- Balances the cameras in a gimbal ball, so that its motors don't have to hold them up.
- Datum: the ball's centre. The weight sits on a level line from it that points backward and 34° to the left.
- It sits in a round pocket in the ball's shell, 48.4 mm across. The pocket's floor is 91 mm from the datum, and it opens toward the centre.
- A video unit inside reaches out to 63 mm along that line.
- Needed: mass times distance of 28 kg mm, with a way to correct it at the end of making.
- Condensation is possible.
- 60 a year.

There are 28 mm of depth between pocket floor and video unit. Aluminium filling all of it would give about 10 kg mm, so it has to be a heavy metal. Steel would fit, but it would need a coating against condensation. Brass needs none and turns fast.

A plain disc, 48 mm across and 23 mm thick, weighs about 350 g. Its centre lies 79.5 mm out, which gives the 28 kg mm and leaves 5 mm free before the video unit. The pocket has 0.2 mm all round for adhesive.

The thickness is the adjustment: the disc is parted off a little long and faced until the scale is right, at about 15 g per millimetre. Both rims have a 1 mm chamfer, so it enters the pocket easily and either way round.

The part in CadQuery (millimetres):

```python
"""Counterweight. z = 0 is its inner face, 68 mm from the ball's centre; z runs outward to the pocket's floor."""

import cadquery as cq

WEIGHT_D = 48
WEIGHT_T = 23

result = cq.Workplane("XY").circle(WEIGHT_D / 2).extrude(WEIGHT_T).faces("<Z or >Z").edges().chamfer(1)
```
